The elbow axle of a child's prosthetic arm needs a bearing on each side, so 1,600 a year. The axle is hardened and ground stainless steel, 7.96 mm in diameter. It swings through 135 degrees by hand, some 10,000 times, and nobody will oil it.

Your seat in the plastic elbow body is reamed to 10 mm and is 5 mm long. At its outer end it opens into a recess 11.8 mm across and 0.9 deep. A dry friction washer with a 10.4 mm bore covers that recess, and you must not lift it or put anything slippery on it.

The worst load comes when the forearm is pushed against its end stop, which puts up to 290 N across one bearing. Sweat gets in. You must stay in place, yet come out when the joint is overhauled.

Acetal runs dry on ground steel and doesn't mind sweat. Under 290 N the pressure is 290 / (8 × 5) = 7 MPa, which is modest for a slow swing, so no metal-backed bearing is needed.

The shank is 10.08 mm, a press of 0.08 in the reamed seat, with a short taper at its nose to start it straight. Pressing closes the bore, so I cut it at 8.1 to end near 8.02. That leaves about 0.06 on the axle.

A flange of 11.6 by 0.8 sits in the recess, 0.1 below its mouth. It stops the bush from going in too far, and the washer above keeps it from creeping out without ever resting on it.

I turn the piece from bar. Shank and bore are cut in one chucking, so they run true to each other, and 1,600 a year doesn't call for a mould.

The model, in FreeCAD:

```python
"""Bush. The flange stands on z = 0, the shank points to -Z."""

import FreeCAD as App
import Part
from FreeCAD import Vector

LEAD_IN = 0.3
BORE_D, BUSH_L, BUSH_PRESS, BUSH_NOSE, BUSH_FLANGE_D, BUSH_FLANGE_T = 10, 5, 0.08, 0.6, 11.6, 0.8  # the friction washer shuts the flange in
BUSH_BORE = 8.1  # closes by the press to 8.02

r, bore = (BORE_D + BUSH_PRESS) / 2, BUSH_BORE / 2
points = [(bore, -BUSH_L), (r - LEAD_IN, -BUSH_L), (r, BUSH_NOSE - BUSH_L), (r, 0), (BUSH_FLANGE_D / 2, 0), (BUSH_FLANGE_D / 2, BUSH_FLANGE_T),
          (bore + LEAD_IN, BUSH_FLANGE_T), (bore, BUSH_FLANGE_T - LEAD_IN)]
profile = Part.Face(Part.makePolygon([Vector(x, 0, z) for x, z in points + points[:1]]))
bush = profile.revolve(Vector(0, 0, 0), Vector(0, 0, 1), 360)

result = bush
Part.show(result)
```
